Two of these go on every stirrer, 10,000 a year, to set heat and speed. Users wear gloves, turn against 10 N mm and press with up to 5 N.

Measure from the panel's surface along the shaft. The encoder's shaft is 6 mm in diameter and ends 10 mm above the panel. Its last 7 mm has a flat that leaves 4.5 mm. Pressing moves shaft and knob 0.5 mm inward. A collar round the shaft opening, 14 mm in diameter and 1.4 mm high, keeps drips out and must stay clear. The second shaft is 41 mm away, and fingers have to fit between the two. The knob must hold without loose hardware and stand wiping with 70% ethanol.

At Ø32 the knob fills a gloved grip but leaves only 9 mm to its neighbour, too little for a gloved fingertip, which is about 15 mm thick. The knob as drawn misses this need: its diameter must come down to 25 mm, which leaves 16 mm. The core then narrows to 20 mm and still clears the drip collar, and 44 flutes keep the present spacing. The knob is moulded in ABS with 2° draft, and as drawn 56 shallow flutes give purchase.

Its rim starts 1.6 mm above the panel, so 1.1 mm remains when it is pressed. A solid knob would sink as it cools, so it is cored from behind, leaving a 2 mm top and a rim of about the same thickness. The core is some 27 mm wide and clears the drip collar easily. The central boss ends 3.3 mm above the panel, or 2.8 mm when pressed, still above the collar's 1.4 mm.

The bore follows the shaft and its flat with 0.05 mm to spare at its inner end. Three small ribs in it stand in the shaft's way by up to 0.15 mm and are crushed on assembly, which takes up the tolerance and holds the knob without a screw.

The part in CadQuery (millimetres):

```python
"""Knob. Its rim lies on z = 0, which is 1.6 mm above the panel's surface; +z points outward along the shaft."""

from math import acos, cos, degrees, radians, sin, sqrt, tan
import cadquery as cq


def polar(radius, angle, centre=(0, 0)):
    return centre[0] + radius * cos(radians(angle)), centre[1] + radius * sin(radians(angle))


DRAFT = 2
KNOB_D = 32
KNOB_LOW = 1.6
KNOB_TOP = 12
KNOB_RIBS = 56
ENCODER_SEAT = -5
ENCODER_SHAFT = 15
ENCODER_FLAT = 7


def boss(z0, z1, d):
    """Drafted boss or core that stands on z0 and has the diameter d at its free end z1."""
    height = abs(z1 - z0)
    cone = cq.Solid.makeCone(
        d / 2 + height * tan(radians(DRAFT)), d / 2, height, cq.Vector(0, 0, z0), cq.Vector(0, 0, z1 - z0)
    )
    return cq.Workplane(obj=cone)


def socket(z, grow=0):
    """Outline of the shaft's socket at the height z, grown outwards."""
    r, flat, rib = 3.05 + grow, 1.55 + grow, 0.5 - grow
    corner = sqrt(r**2 - flat**2)
    rib_x = sqrt(rib**2 - (1.85 - flat) ** 2)
    a = degrees(acos((r**2 + 3.35**2 - rib**2) / (2 * r * 3.35)))
    return (
        cq.Workplane("XY", origin=(0, 0, z))
        .moveTo(corner, flat)
        .lineTo(rib_x, flat)
        .threePointArc((0, 1.85 - rib), (-rib_x, flat))
        .lineTo(-corner, flat)
        .threePointArc((-r, 0), polar(r, 210 - a))
        .threePointArc(polar(3.35 - rib, 210), polar(r, 210 + a))
        .threePointArc((0, -r), polar(r, 330 - a))
        .threePointArc(polar(3.35 - rib, 330), polar(r, 330 + a))
        .threePointArc((r, 0), (corner, flat))
        .close()
        .val()
    )


height, shaft_end = KNOB_TOP - KNOB_LOW, ENCODER_SEAT + ENCODER_SHAFT - KNOB_LOW
knob = boss(0, height, KNOB_D - 2 * height * tan(radians(DRAFT))).faces(">Z").edges().chamfer(1)

flute = cq.Workplane("XY").cylinder(2.5 * height, 0.75).rotate((0, 0, 0), (0, 1, 0), -DRAFT).val()
flutes = (
    cq.Workplane("XY")
    .polarArray(KNOB_D / 2 + 0.3, 0, 360, KNOB_RIBS)
    .eachpoint(lambda loc: flute.moved(loc))
)
knob = knob.cut(flutes)

# cored from behind
knob = knob.cut(boss(0, shaft_end, KNOB_D - 5.5).faces(">Z").edges().fillet(1))

knob = (
    knob.union(boss(shaft_end, shaft_end - ENCODER_FLAT + 0.3, 8.2))
    .edges(cq.selectors.BoxSelector((-5, -5, shaft_end - 0.1), (5, 5, shaft_end + 0.1), boundingbox=True))
    .fillet(0.5)
)

# three crush ribs grip the 6 mm shaft and its 4.5 mm flat
shaft = cq.Solid.makeLoft(
    [socket(shaft_end), socket(shaft_end - ENCODER_FLAT, ENCODER_FLAT * tan(radians(0.55)))]
)
knob = knob.cut(cq.Workplane(obj=shaft))

result = knob
```
